Swinging arm and leg of a quadrotor; ten a year. Datum: servo axis x 0, floor z 0, mm.

A servo turns it through 170° by a nylon cross horn: 22 across, 1.6 thick, hub 7.4, top at z 81. Servo case and spline end at z 75 and 78.2, and the arm must slide on over them from outside. Below the body, whose underside is z 40, a bush with a 9 mm seat and a 1 mm flange carries all lift.

Between these stands the round servo seat, radius 12. An 8 mm friction pad, 16 × 29, goes between it and the arm, squeezed by 0.5.

The motor stands at x 100, z 91, on four M2 × 6 screws in pairs 12 and 16 apart, turned 127° from the arm. It lifts 5.2 N. Landing puts 115 N on the foot. Three 1.5 mm leads run down one side; the other clamps 50 g objects.

The servo shouldn't carry the bending, so the root is a fork, with a lug over the servo and a limb under the body. I print it in ABS on its side, which lays the layers along the loads. Both bores are then reamed and the horn's pocket milled.

Landing sizes the lower limb, 14 × 6 mm: 115 × 14.5 / 84 = 20 MPa in bending where its blend begins, and the pivot's sideways pull adds about 2. The post's face is at x 19.5, which squeezes the pad by 0.5 mm.

The horn's pocket is 2.3 mm deep. That leaves 0.7 mm under the horn, so no lift reaches the servo. A 5.6 mm slot under the lug lets the arm slide over the spline.

Outboard, a truss with 10 × 5 mm chords runs to the motor, which stands on a vented 10 mm pedestal. The lattice leg thins from 8.5 mm at its shoulder to 4 mm at its foot. Shallow notches in both chords keep the lead ties flush on the clamping side.

The model, in CadQuery:

```python
"""High arm."""

import math
import cadquery as cq

ARM_LENGTH = 100                               # pivot to rotor
M2_CLEAR = 2.4
LEAD_IN, MOUTH = 0.4, 0.3                      # chamfers on what is pressed in, and on what slides in
BODY_TOP = 67
LUG_TOP, LUG_T, LUG_R = 81, 5.5, 15
LUG_BOTTOM = LUG_TOP - LUG_T
CHORD_W, CHORD_H, EDGE_R = 10, 5, 1.2
FORK_BOTTOM, FORK_T, FORK_R = 33, 6, 7
FORK_BLEND = 5                                 # from the fork into the post
FORK_TOP = FORK_BOTTOM + FORK_T
POST_IN, POST_OUT = 19.5, 25.5
STEP_FROM = 23
PEDESTAL_H, PEDESTAL_WINDOW = 10, (5.5, 4.5)
PAD_R, PAD_T, PAD_BLEND = 11.5, 5.5, 6
HEAD_D, MOTOR_GRIP, SHAFT_RELIEF = 4.2, 3.5, (6.4, 2)   # recesses for the motor's screws and shaft
BAR_W, BAR_T = 6, 3
KNEE_Z = 54                                    # where two diagonals meet the root post
UPPER_NODES, LOWER_NODES = (51, 65, 80), (41, 43, 74)   # where the diagonals meet the chords, along the arm
HIGH_MOTOR_Z = LUG_TOP + PEDESTAL_H
LEG_T, LEG_TIP_T = 8.5, 4                      # across the leg, at its shoulder and at its tip
LEG_RAIL, LEG_BAR, LEG_TIP_R = 3.5, 2.4, 1.5
LEG_SHOULDER = 60
LEG_OUTER, LEG_INNER = (22, 80), (-66.5, 150)   # x of the centre and radius of its two arcs, level with the shoulder
LEG_NECK_X, LEG_SLIT = 86, 4                   # round end of the slit between a high arm's leg and its lower chord
LEG_LATTICE = [(100, 64), (83, 55), (100, 48.5), (82, 41), (96, 33), (79, 22)]
LEG_WINDOW_BOTTOM = 9
TIE_UPPER, TIE_LOWER = 71, 33                  # cable ties, along the arm
TIE_W = 2.5
TIE_T = 0.8
BUSH_SEAT = 9
DAMPING_BOTTOM = 44
DAMPING_H = 29
SERVO_ABOVE = 8
SPLINE_D = 5
SPLINE_H = 3.2
SPLINE_Z = BODY_TOP + SERVO_ABOVE
HORN_SPAN = 22
HORN_ROOT = 5
HORN_TIP = 3.4
HORN_T = 1.6
HORN_ANGLES = (45, 135, 225, 315)              # its fingers, from the arm's direction
HORN_BORE, HORN_PLAY = 7.5, 0.03               # reamed, and milled with this play a side
HORN_FLOAT = 0.7                               # room under the horn for the errors of body, servo and arm: no lift reaches the servo
MOTOR_HOLES = [(6, 0), (-6, 0), (0, 8), (0, -8)]
LEAD_ANGLE = 127


def level(z):
    return cq.Workplane("XY", origin=(0, 0, z))


def lower_chord():
    """Start and direction of the lower chord's underside."""
    start = cq.Vector(POST_OUT, FORK_BOTTOM)
    return start, (cq.Vector(ARM_LENGTH, LUG_TOP - PAD_T) - start).normalized()


def on_lower_chord(x, above):
    """A point of the side view at x, so far square above the lower chord's underside."""
    start, way = lower_chord()
    return x, start.y + ((x - start.x) * way.y + above) / way.x


def side_prism(points, half):
    """A polygon of the side view, extruded so far to both sides."""
    return cq.Workplane("XZ").polyline(points).close().extrude(half, both=True)


def bars(lines, width, thickness):
    """Lattice bars with round ends, each between two points."""
    lattice = cq.Workplane("XZ")
    for (ax, az), (bx, bz) in lines:
        lattice = lattice.union(
            cq.Workplane("XZ", origin=((ax + bx) / 2, 0, (az + bz) / 2))
            .slot2D(math.hypot(bx - ax, bz - az) + width, width, math.degrees(math.atan2(bz - az, bx - ax)))
            .extrude(thickness / 2, both=True)
        )
    return lattice


def sickle(rail, bottom):
    """The space between the leg's two arcs, less a rail along each, from the bottom up."""
    (outer_x, outer_r), (inner_x, inner_r) = LEG_OUTER, LEG_INNER
    outer_r, inner_r = outer_r - rail, inner_r + rail
    rise = LEG_SHOULDER - bottom
    outer_end = outer_x + math.sqrt(outer_r**2 - rise**2)
    inner_end = inner_x + math.sqrt(inner_r**2 - rise**2)
    return (
        cq.Workplane("XZ")
        .moveTo(inner_end, bottom)
        .lineTo(outer_end, bottom)
        .threePointArc((outer_x + outer_r, LEG_SHOULDER), (outer_end, LEG_SHOULDER + rise))
        .lineTo(inner_end, LEG_SHOULDER + rise)
        .threePointArc((inner_x + inner_r, LEG_SHOULDER), (inner_end, bottom))
        .close()
        .extrude(LEG_T, both=True)
    )


def make_leg():
    """Sickle-shaped lattice leg; its neck runs up into the lower chord."""
    inner_x, inner_r = LEG_INNER
    crown = [on_lower_chord(x, 2) for x in (inner_x + inner_r - 1, ARM_LENGTH + 3)]
    section = (
        cq.Workplane("YZ")
        .polyline([(-LEG_TIP_T / 2, 0), (LEG_TIP_T / 2, 0), (LEG_T / 2, LEG_SHOULDER), (LEG_T / 2, LUG_TOP),
                   (-LEG_T / 2, LUG_TOP), (-LEG_T / 2, LEG_SHOULDER)])
        .close()
        .extrude(ARM_LENGTH + PAD_R)
    )
    slit = bars([[on_lower_chord(x, -LEG_SLIT / 2) for x in (TIE_UPPER, LEG_NECK_X)]], LEG_SLIT, 2 * LEG_T)
    windows = (
        sickle(LEG_RAIL, LEG_WINDOW_BOTTOM)
        .intersect(side_prism([(60, LEG_WINDOW_BOTTOM), LEG_LATTICE[1], LEG_LATTICE[0],
                               (ARM_LENGTH + 3, LEG_WINDOW_BOTTOM)], LEG_T))
        .cut(bars(zip(LEG_LATTICE, LEG_LATTICE[1:]), LEG_BAR, 2 * LEG_T))
    )
    return (
        sickle(0, 0)
        .intersect(side_prism([(60, 0), *crown, (ARM_LENGTH + 3, 0)], LEG_T))
        .edges("|Y").edges("<Z").fillet(LEG_TIP_R)
        .intersect(section)
        .cut(slit)
        .cut(windows)
    )


motor_z = HIGH_MOTOR_Z
pad_bottom = LUG_TOP - PAD_T
bay_top = LUG_TOP - CHORD_H
start, way = lower_chord()
bay_tip = start.x + ((bay_top - start.y) * way.x - CHORD_H) / way.y
upper = [(x, LUG_TOP - CHORD_H / 2) for x in UPPER_NODES]
lower = [on_lower_chord(x, CHORD_H / 2) for x in LOWER_NODES]
knee = (POST_OUT - 1, KNEE_Z)
lattice = [((POST_OUT - 1, bay_top), lower[2]), (knee, upper[1]), (knee, lower[0]), (upper[0], lower[1]), (upper[2], lower[2])]

lug = (
    level(LUG_BOTTOM).circle(LUG_R).extrude(LUG_T)
    .union(level(LUG_BOTTOM).box(STEP_FROM - 2.5, CHORD_W, LUG_T, centered=(False, True, False)))
    .edges("|Z").filter(lambda e: 0 < e.Center().x < LUG_R).fillet(6)
    .faces("<Z").edges("not >X").fillet(EDGE_R)
)

flare_z, flare_h = LUG_TOP - CHORD_H + EDGE_R, CHORD_H - 2 * EDGE_R
flare = (  # blends the pad into the chords
    cq.Workplane("XY", origin=(ARM_LENGTH, 0, flare_z)).circle(PAD_R - 0.1).extrude(flare_h)
    .union(
        cq.Workplane("XY", origin=(ARM_LENGTH - PAD_R - PAD_BLEND, 0, flare_z))
        .box(PAD_R + PAD_BLEND, CHORD_W - 0.2, flare_h, centered=(False, True, False))
    )
    .edges("|Z").filter(lambda e: ARM_LENGTH - PAD_R < e.Center().x < ARM_LENGTH).fillet(PAD_BLEND)
)
pad = (
    cq.Workplane("XY", origin=(ARM_LENGTH, 0, pad_bottom)).circle(PAD_R).extrude(motor_z - pad_bottom)
    .faces("<Z").edges().fillet(EDGE_R)
    .union(flare)
)

leg = make_leg()

# the fork keeps its boss's width up the post's inner face, which backs the damping pad
root = (
    level(FORK_BOTTOM)
    .moveTo(0, -FORK_R)
    .lineTo(POST_IN + 1, -FORK_R)
    .lineTo(POST_OUT - 1, -(CHORD_W / 2 - EDGE_R))
    .lineTo(POST_OUT - 1, CHORD_W / 2 - EDGE_R)
    .lineTo(POST_IN + 1, FORK_R)
    .lineTo(0, FORK_R)
    .threePointArc((-FORK_R, 0), (0, -FORK_R))
    .close()
    .extrude(DAMPING_BOTTOM + DAMPING_H - FORK_BOTTOM)
    .cut(
        level(FORK_TOP).box(2 * POST_IN, 2 * LUG_R, LUG_TOP, centered=(True, True, False))
        .edges("|Y").fillet(FORK_BLEND)
    )
)

# Chords, root post and lower fork
frame = (
    side_prism([(0, LUG_TOP), (0, LUG_BOTTOM), (POST_IN, LUG_BOTTOM), (POST_IN, FORK_TOP), (0, FORK_TOP), (0, FORK_BOTTOM),
                (POST_OUT, FORK_BOTTOM), (ARM_LENGTH, pad_bottom), (ARM_LENGTH, LUG_TOP)], CHORD_W / 2)
    .edges(cq.selectors.NearestToPointSelector((POST_OUT, 0, FORK_BOTTOM))).fillet(5)
    .edges(cq.selectors.NearestToPointSelector((POST_IN, 0, LUG_BOTTOM))).fillet(2)
    .edges(cq.selectors.NearestToPointSelector((POST_IN, 0, FORK_TOP))).fillet(FORK_BLEND)
)
arm = frame.union(lug).faces(">Z").edges("not >X").fillet(EDGE_R)
keel = arm.faces().filter(lambda f: f.normalAt().z < -0.5 and f.BoundingBox().zmin < FORK_TOP)
arm = keel.edges("not |Y").fillet(EDGE_R).union(root)

# Open bay and its lattice
arm = (
    arm.cut(side_prism([(POST_OUT, bay_top), on_lower_chord(POST_OUT, CHORD_H), (bay_tip, bay_top)], CHORD_W))
    .union(bars(lattice, BAR_T, BAR_W))
)
tie = cq.Workplane("XY").box(TIE_W + 0.5, 2 * TIE_T, CHORD_H + 1)  # the ties lie flush on the face that grips
tie_x, tie_z = on_lower_chord(TIE_LOWER, CHORD_H / 2)
slope = math.degrees(math.atan2(way.y, way.x))
arm = (
    arm.cut(tie.translate((TIE_UPPER, -CHORD_W / 2, LUG_TOP - CHORD_H / 2)))
    .cut(tie.rotate((0, 0, 0), (0, 1, 0), -slope).translate((tie_x, -CHORD_W / 2, tie_z)))
)

# Leg and motor pad, on a high arm with its vented pedestal; the screws' bores run out along the leg
arm = arm.union(leg).union(pad)
grip = cq.Workplane("XY", origin=(ARM_LENGTH, 0, motor_z - MOTOR_GRIP)).transformed(rotate=(0, 0, LEAD_ANGLE))
window_w, window_h = PEDESTAL_WINDOW
arm = (
    arm.cut(grip.rect(3 * PAD_R, window_w).extrude(-window_h))
    .cut(grip.rect(window_w, 3 * PAD_R).extrude(-window_h))
    .cut(cq.Workplane("XY", origin=(ARM_LENGTH, 0, motor_z)).circle(SHAFT_RELIEF[0] / 2).extrude(-SHAFT_RELIEF[1]))
    .cut(grip.pushPoints(MOTOR_HOLES).circle(M2_CLEAR / 2).extrude(MOTOR_GRIP))
    .cut(grip.pushPoints(MOTOR_HOLES).circle(HEAD_D / 2).extrude(-motor_z))
)

# The horn's pocket, in which it floats; a slot under the lug lets the arm slide over the spline
tip = (HORN_SPAN - HORN_TIP) / 2
root_half, tip_half = HORN_ROOT / 2 + HORN_PLAY, HORN_TIP / 2 + HORN_PLAY
finger = (
    level(LUG_TOP)
    .moveTo(0, -root_half)
    .lineTo(tip, -tip_half)
    .threePointArc((tip + tip_half, 0), (tip, tip_half))
    .lineTo(0, root_half)
    .close()
    .extrude(-HORN_T - HORN_FLOAT)
)
for angle in HORN_ANGLES:
    arm = arm.cut(finger.rotate((0, 0, 0), (0, 0, 1), angle))
arm = (
    arm.copyWorkplane(level(LUG_TOP)).pushPoints([(0, 0)])
    .cskHole(HORN_BORE, HORN_BORE + 2 * MOUTH, 90, LUG_T)
)
arm = arm.cut(
    cq.Workplane("XY", origin=(-LUG_R - 1, 0, SPLINE_Z + SPLINE_H + 0.3 - LUG_T))
    .box(LUG_R + 1, SPLINE_D + 0.6, LUG_T, centered=(False, True, False))
)
arm = (
    arm.copyWorkplane(level(FORK_TOP)).pushPoints([(0, 0)])
    .cskHole(BUSH_SEAT, BUSH_SEAT + 2 * LEAD_IN, 90, FORK_T)
)

result = arm
```
